Inside the cover of a sealed motor controller, this part carries a small fan that stirs the air, and takes the pull of the leads from the base before it reaches the power board's plugs. It stands on two earthed M3 standoffs, 96 mm apart and 25 mm above the board; from the left one, x to the right and y up, the 40 mm fan (17 g, screws on 32 x 32 mm, duct 37.4 mm round a 21 mm hub) is centred at (28.5, -1), and cable ties hold a 10.3 mm bundle running across at (84.5, -12) and upright ones of 8.6 mm at (108.5, 0) and (88.5, 58), 6.2 mm at (78.5, 58) and 4 mm at (-5.5, -10). The area between the fan and the two upper ties stays open for plugging in the motor, shocks of 15 g are allowed for, and 10,000 are needed a year.

Everything this part holds can lie in one plane, so it is a flat blank of 2 mm aluminium, pierced and cut in one stroke. Metal also lets the two standoffs earth it. Tumbling then rounds the edges, which would otherwise cut into leads and ties.

A bar joins the standoffs and widens to a 43 mm square under the fan. From its right half an arm 16 mm wide runs up to the two upper ties and leaves the motor's plugs free beside it.

Air passes through six 10 mm holes on a 13.5 mm radius, mostly over the ring between hub and duct. The fan is no burden: 0.017 x 15 x 9.81 = 2.5 N in a shock.

Each tie goes through two 4.3 mm holes 10 mm apart; the two bundles on the arm share the middle hole of three. The holes' centres keep at least 5.5 mm from any edge, so 3.3 mm of metal takes a tie's pull.

The model, in FreeCAD:

```python
"""Lead plate. The left standoff's hole is at (-82.5, -68), with x to the right and y up; the board lies toward +z."""

import math
import FreeCAD as App
import Part
from FreeCAD import Vector

M3_CLEAR = 3.4
SINK_X = -34.5
INNER_FAN = dict(side=40, depth=10, pitch=32, hole=3.5, flange=5, duct=37.4, hub=21, struts=3, strut=2)
INNER_FAN_AT = (-54, -69)
LEAD_PLATE_T = 2
LEAD_PLATE_R = 3
FAN_SEAT = 43
FAN_PORT, FAN_PORT_R, FAN_PORTS = 10, 13.5, 6
TIE_HOLE, TIE_HOLE_PITCH, TIE_LAND = 4.3, 10, 5.5  # a cable tie goes through two holes, so far from the edge
MOTOR_TIE, MAINS_TIE, EARTH_TIE, ARM_TIES = (2, -80), (26, -68), (-88, -78), [(-4, -10), (6, -10)]
POWER_POST_PITCH = (96, 136)
QUADRANTS = [(1, 1), (-1, 1), (-1, -1), (1, -1)]


def corners(pitch, middle=(0, 0)):
    """The four places of a rectangular pattern."""
    return [(middle[0] + sx * pitch[0] / 2, middle[1] + sy * pitch[1] / 2) for sx, sy in QUADRANTS]


def rounded(points):
    """A face through corners (x, y, radius), listed anticlockwise."""
    bends = []
    for before, (x, y, radius), after in zip(points[-1:] + points[:-1], points, points[1:] + points[:1]):
        corner = Vector(x, y, 0)
        come = Vector(x - before[0], y - before[1], 0).normalize()
        go = Vector(after[0] - x, after[1] - y, 0).normalize()
        turn = come.getAngle(go)
        reach, inset = radius * math.tan(turn / 2), radius / math.cos(turn / 2) - radius
        bends.append((corner - come * reach, corner + (go - come).normalize() * inset, corner + go * reach))
    edges = []
    for bend, following in zip(bends, bends[1:] + bends[:1]):
        edges.append(Part.Arc(*bend).toShape())
        edges.append(Part.LineSegment(bend[2], following[0]).toShape())
    return Part.Face(Part.Wire(edges))


def about(middle, size):
    return middle - size / 2, middle + size / 2


LEAD_PLATE_POSTS = corners(POWER_POST_PITCH, (SINK_X, 0))[2:]
LEAD_PLATE_HOLES = {
    M3_CLEAR: LEAD_PLATE_POSTS,
    FAN_PORT: [
        (
            INNER_FAN_AT[0] + FAN_PORT_R * math.cos(2 * math.pi * i / FAN_PORTS),
            INNER_FAN_AT[1] + FAN_PORT_R * math.sin(2 * math.pi * i / FAN_PORTS),
        )
        for i in range(FAN_PORTS)
    ],
    TIE_HOLE: [
        *corners([INNER_FAN["pitch"]] * 2, INNER_FAN_AT),
        *[(MOTOR_TIE[0], y) for y in about(MOTOR_TIE[1], TIE_HOLE_PITCH)],
        *sorted({(x, y) for middle, y in (MAINS_TIE, EARTH_TIE, *ARM_TIES) for x in about(middle, TIE_HOLE_PITCH)}),
    ],
}


def lead_plate_outline():
    """A bar with the fan's seat at its left, and an arm that passes the motor's plugs."""
    (seat_left, seat_right), (low, seat_top) = (about(middle, FAN_SEAT) for middle in INNER_FAN_AT)
    ear_low, top, reach = EARTH_TIE[1] - TIE_LAND, LEAD_PLATE_POSTS[0][1] + TIE_LAND, TIE_HOLE_PITCH / 2 + TIE_LAND
    neck, head = about(ARM_TIES[0][1], 2 * TIE_LAND)
    left, right, head_left, arm = EARTH_TIE[0] - reach, MAINS_TIE[0] + reach, ARM_TIES[0][0] - reach, ARM_TIES[1][0] + reach
    outline = [(right, low), (right, top), (arm, top), (arm, head), (head_left, head), (head_left, neck), (arm - reach - TIE_LAND, neck), (arm - reach - TIE_LAND, top)]
    outline += [(seat_right, top), (seat_right, seat_top), (seat_left, seat_top), (seat_left, top), (left, top), (left, ear_low), (seat_left, ear_low), (seat_left, low)]
    return [(x, y, LEAD_PLATE_R) for x, y in outline]


plate = rounded(lead_plate_outline()).extrude(Vector(0, 0, LEAD_PLATE_T))
for size, places in LEAD_PLATE_HOLES.items():
    for x, y in places:
        plate = plate.cut(Part.makeCylinder(size / 2, LEAD_PLATE_T + 2, Vector(x, y, -1)))

result = plate
Part.show(result)
```
